Please design the sheet from which a servo motor's rotor core is stacked: 160 sheets make 80 mm. That is 1.6 million a year.

All sizes are from the shaft axis.
- The core is pressed on a knurled shaft seat of 36.06 mm diameter.
- Ten magnets a row are glued round it, 36 degrees apart, the first centred at 90 degrees. Each is 17.8 mm wide, with a hollow inner face of 31.03 mm radius. The sheet must place them without a jig.
- The magnets put a mean 0.55 T into the air gap, at 36.5 mm radius. The core carries that flux from pole to pole.

The core passes on 28.65 Nm at peak and turns at up to 3,000 rpm. The axis accelerates hard, so spare weight should go.

At 1.6 million a year a progressive die is plainly right. The strip is 0.5 mm M400-50A, insulated at the mill.

The outside is 62 mm, which leaves 0.03 mm for glue under the magnets. Neighbouring magnets are 1.4 mm apart at their feet, so ten ribs 1.2 mm wide and 0.8 mm high stand between them and set their places.

Half of each pole's flux runs round the rim: 0.55 T x 11.5 mm / 4.5 mm gives 1.4 T, which this steel carries. So I keep a 4.5 mm rim and open ten windows inside it, between 40.6 and 53 mm diameter. They remove about 37 % of the sheet.

Spokes 2.5 mm wide stand between the poles and tie the rim to the hub. Window corners have 1.2 mm radius. The 36 mm bore gives 0.06 mm of press on the knurl.

CAD program (CadQuery, mm):

```python
"""Rotor lamination."""

import cadquery as cq

CORE_SEAT_D = 36
SHEET = 0.5
POLES = 10
CORE_D, CORE_RIB = 62, (1.2, 0.8)
CORE_WINDOWS, CORE_SPOKE, WINDOW_CORNER = (40.6, 53), 2.5, 1.2


def core_windows():
    """A window under each pole, with the spokes between the poles, where the yoke carries most flux."""
    spokes = (
        cq.Workplane("XY")
        .polarArray(CORE_D / 2, 90 + 180 / POLES, 360, POLES)
        .rect(CORE_D / 2, CORE_SPOKE)
        .extrude(SHEET)
    )
    return (
        cq.Workplane("XY")
        .circle(CORE_WINDOWS[1] / 2)
        .circle(CORE_WINDOWS[0] / 2)
        .extrude(SHEET)
        .cut(spokes)
        .edges("|Z")
        .fillet(WINDOW_CORNER)
    )


ribs = (
    cq.Workplane("XY")
    .polarArray(CORE_D / 2, 90 + 180 / POLES, 360, POLES)
    .rect(2 * CORE_RIB[1], CORE_RIB[0])
    .extrude(SHEET)
    .edges("|Z")
    .fillet(0.3)
)

result = (
    cq.Workplane("XY")
    .circle(CORE_D / 2)
    .circle(CORE_SEAT_D / 2)
    .extrude(SHEET)
    .union(ribs)
    .cut(core_windows())
)
```
